A swinging brass heel in an outdoor fuse takes its current from two thin jaws. One of these springs stands outside each jaw and presses it inward.

Measure forward from the terminal's face and sideways from the heel's centreline.

- The jaw's outer face runs from 13.5 mm aside at the terminal to 11.6 mm aside at 18 mm forward, where it presses the heel. It then flares out at 30°.
- Jaw and spring together press with about 30 N.
- The heel is 22 mm wide and may float 0.35 mm to either side. Contact must hold on both.
- The spring is gripped between the terminal and a hinge foot, around an 8 mm threaded leg 36 mm aside.
- The hinge's cheeks stand 21 mm aside.
- Under the jaws lie rubber buffers, whose tops are 8.6 mm below the leg's centre. Ahead of the flares, from 24.5 mm forward, are the coils of two other springs. The spring must clear both.
- Both sides should take the same piece.
- It works in the open, from -40 to +45 °C.
- Quantity: 40,000 a year, two per fuse.

One shape serves both sides because the blade and foot are symmetrical about the leg's hole. Turned over, the spring fits the other jaw, so one die makes all 40,000.

The foot is 22 × 26 mm and lies under the hinge's foot, so the nut that holds the hinge also holds the spring. From there the strip turns forward and follows the jaw's outer face to the flare.

The blade reaches 8 mm below the leg's centre, which leaves 0.6 mm above the buffers. The flare ends 23.4 mm forward, 1.1 mm short of the coils. The 9 mm hole lets the spring drop 0.5 mm on the leg, and tilt, so the blade must be held up and level while the nut is tightened, or it may rest on the rubber.

The blade is 16 mm high and 0.61 mm thick, with a modulus of 0.99 mm³. Even if it carried the full 30 N alone, its root would see 30 × 18.3 / 0.99, about 555 MPa. Hard-rolled 301 stainless stands that and needs no plating.

It is stamped leaning 3° further inward than it sits. At the heel that gives 18.3 × tan 3°, nearly 1 mm of preload. A heel 0.35 mm off centre still leaves 0.6 mm on the slack side.

The inside bend radius is 4.6 mm, over seven thicknesses, so the hard strip doesn't crack.

CAD program (FreeCAD, mm):

```python
"""Lower backing spring, drawn as it sits; it is stamped with the blade leaning 3 degrees further inward.

X runs forward, with the terminal's face at 48.04; Y runs aside from the heel's centreline; Z runs up from the leg's centre.
"""

import math

import FreeCAD as App
import Part
from FreeCAD import Vector

PLATE = 3.04
LEAF_R = 4.6
CORNER_R = 2
M8_HOLE = 9
BOW_R = 36
SADDLE_X = 45
SADDLE_W = 92
STRAP_X = SADDLE_X + PLATE
WING_H = 26
LOWER_LEAF = 0.61
HINGE_W = 48
LOWER_JAW_X = 67.5
LOWER_FLARE_L = 4.5
LOWER_FLARE_ANGLE = 30
LOWER_ROOT_Y = 13.5
LOWER_KNEE_Y = 11.45
LOWER_SPRING_H = 16


def polar(length, angle):
    return Vector(length * math.cos(math.radians(angle)), length * math.sin(math.radians(angle)), 0)


def strip(points, thickness, radius):
    """Section of a bent strip that lies left of the points; all bends turn left, with one inside radius."""
    normals = [Vector(a.y - b.y, b.x - a.x, 0).normalize() for a, b in zip(points, points[1:])]
    sides = []
    for inset in (0, thickness):
        r = radius + thickness - inset
        at = points[0] + normals[0] * inset
        side = []
        for corner, n, m in zip(points[1:], normals, normals[1:]):
            middle = (n + m).normalize()
            centre = corner + middle * ((radius + thickness) / math.cos(n.getAngle(m) / 2))
            start, end = centre - n * r, centre - m * r
            side.append(Part.LineSegment(at, start).toShape())
            side.append(Part.Arc(start, centre - middle * r, end).toShape())
            at = end
        side.append(Part.LineSegment(at, points[-1] + normals[-1] * inset).toShape())
        sides.append(side)
    right, left = sides
    first = Part.LineSegment(points[0] + normals[0] * thickness, points[0]).toShape()
    last = Part.LineSegment(points[-1], points[-1] + normals[-1] * thickness).toShape()
    return Part.Face(Part.Wire([*right, last, *reversed(left), first]))


def lower_jaw_run():
    knee = Vector(LOWER_JAW_X, LOWER_KNEE_Y, 0)
    return [knee + polar(LOWER_FLARE_L, LOWER_FLARE_ANGLE), knee, Vector(STRAP_X, LOWER_ROOT_Y, 0)]


# Clamped under a foot of the hinge
section = strip([Vector(STRAP_X, BOW_R, 0), *reversed(lower_jaw_run())], LOWER_LEAF, LEAF_R)
section.translate(Vector(0, 0, -LOWER_SPRING_H / 2))
leaf = section.extrude(Vector(0, 0, LOWER_SPRING_H))

foot = Part.makeBox(LOWER_LEAF, (SADDLE_W - HINGE_W) / 2, WING_H, Vector(STRAP_X, HINGE_W / 2, -WING_H / 2))
foot = foot.makeFillet(2 * CORNER_R, [e for e in foot.Edges if e.BoundBox.XLength > LOWER_LEAF / 2])

hole = Part.makeCylinder(M8_HOLE / 2, LOWER_LEAF + 2, Vector(STRAP_X - 1, BOW_R, 0), Vector(1, 0, 0))

result = leaf.fuse(foot).cut(hole).removeSplitter()
Part.show(result)
```
